Between the two side walls of a robot pedestal, cross walls keep the column square while the arm swings. Each fits between inner wall faces 220 mm apart, and between a floor plate and a top plate 347 mm apart; in an overrun each takes about 3 kN sideways at the top. Cables of 18, 14, 8 and 5 mm must pass through about 115 mm above the floor plate, within 50 mm of the middle, and be threaded with their plugs on, of which the robot's harness plug is 80 x 46 mm; the yearly need is 6,000, in a shop with coolant mist.

Two things compete here: a stiff frame and a wide way for cables. A plain 220 x 347 mm plate of 10 mm S235 fills the space and can be welded along both upright edges.

The opening is 140 x 230 mm, centred, so plugs pass as well as cables. It leaves a 40 mm leg on each side. Two legs share the 3 kN, 1.5 kN each. Over half the opening's height that gives 1,500 x 115 / (10 x 40² / 6) = 65 MPa, well below the 235 MPa at which the steel yields. Its corners have a 40 mm radius, which spreads the stress where leg meets rail. That does nothing for the cables: they cross the opening's two rims, which come sharp from the laser and can cut a cable's jacket. Both rims are therefore rounded to 1 mm, all the way round, before the wall is welded in.

Laser cutting makes outline and opening in one pass; rounding the rims is the only work on the wall after it. The wall is painted with the welded pedestal.

The model, in build123d:

```python
"""Cross wall, drawn lying flat: y is the height above the floor plate, x counts from the middle, and z is the thickness."""

from build123d import *

PEDESTAL_H = 380
TOP_PLATE = (-195, 235, 190, 18, 30)  # rear, front, half width, thickness, corner
FLOOR_PLATE = (-70, 280, 200, 15, 15)
WALL_T = 10
WALL_Y = 110
WALL_H = PEDESTAL_H - TOP_PLATE[3] - FLOOR_PLATE[3]
RIM_R = 1  # on both rims of the cable way, which the laser leaves sharp

with BuildPart() as wall:
    with BuildSketch():
        Rectangle(2 * WALL_Y, WALL_H, align=(Align.CENTER, Align.MIN))
        with Locations((0, WALL_H / 2)):
            RectangleRounded(140, 230, 40, mode=Mode.SUBTRACT)  # cable way
    extrude(amount=WALL_T)
    fillet([edge for face in wall.faces().filter_by(Axis.Z) for wire in face.inner_wires() for edge in wire.edges()], RIM_R)

result = wall.part
```
